Design the foot of a wheeled generator. Three of them, with the two wheels, carry the standing set and keep it from rolling away.
- The flat underside of the plastic base stands 12 mm above the ground. The base is 3 mm thick there, with an 8.4 mm hole; its upper side can be reached during assembly.
- One foot carries up to 170 N standing, and takes knocks when the set is put down.
- The set shakes while it runs; the foot must not work loose or squeeze the plastic until it creeps.
- The base already uses an M6 shoulder bolt elsewhere: shoulder 8 mm across and 7 mm long, flanged head 14.2 mm across and 6.6 mm high. No metal may touch the floor.
- Rain, sun, oil splashes now and then, -15 to 40 °C.
- Yearly need: 90,000.

Grip and quiet running call for rubber; EPDM stands sun and frost, and only meets oil as splashes. The foot is a plain round pressing with a little taper.

It is 12 mm high and 44 mm across the top. The shoulder bolt settles the inside. The rubber under its head is 4 mm thick; with the 3 mm base that makes 7 mm, the length of the shoulder. The nut therefore tightens against steel, and neither rubber nor plastic is crushed. The 7.7 mm bore grips the 8 mm shoulder.

The head lies in a recess 21 to 22 mm wide, with room for the rubber to bulge inward, and ends 5 mm above the ground. The ring that stands on the floor has about 880 mm², so 170 N presses with 0.2 MPa. At a stiffness of about 4 MPa, 12 mm of rubber sinks 0.6 mm, and the head stays clear while the set stands. Knocks settle the height of the head. The 6.6 mm head of the bolt used elsewhere would end 1.4 mm above the ground: about 410 N on one foot closes that, and a drop of only 0.3 mm does so to a foot that bears 170 N, so the steel would strike the floor. The foot therefore has a bolt of its own, with the same shoulder and flange but a head 3 mm high, driven by an internal hexagon that may run on into the shoulder. To close its 5 mm takes about 1470 N, and 1470 N × 5 mm / 2 = 3.7 J. A foot that bears 170 N brings 170 N × (16 + 5) mm = 3.6 J from a drop of 16 mm, so the head stays clear when the set slips from the hand that close to the floor. Dropped from higher up, the steel can still strike. The outer edge is rounded by 1.5 mm.

The model, in OpenSCAD:

```openscad
// Foot.

$fn = 96;

SHOULDER_R = 4;
FLOOR_Z = 12;

TOP_R = 22;
BOTTOM_R = 21.5;
FILLET_R = 1.5;
FILLET_STEPS = 16;

// lean of the outer wall from the vertical
wall_angle = atan((TOP_R - BOTTOM_R) / FLOOR_Z);

// centre of the fillet between the outer wall and the underside
fillet_x = BOTTOM_R + FILLET_R * (tan(wall_angle) - 1 / cos(wall_angle));

module foot() {
    rotate_extrude()
        polygon(concat(
            [
                [SHOULDER_R - 0.15, FLOOR_Z],
                [TOP_R, FLOOR_Z]
            ],
            [
                for (i = [0 : FILLET_STEPS])
                    let (a = -wall_angle - (90 - wall_angle) * i / FILLET_STEPS)
                    [fillet_x + FILLET_R * cos(a), FILLET_R + FILLET_R * sin(a)]
            ],
            [
                [11, 0],
                [10.5, FLOOR_Z - 4],  // the bolt's head, 3 high, bears here and ends 5 above the ground
                [SHOULDER_R - 0.15, FLOOR_Z - 4]
            ]
        ));
}

foot();
```
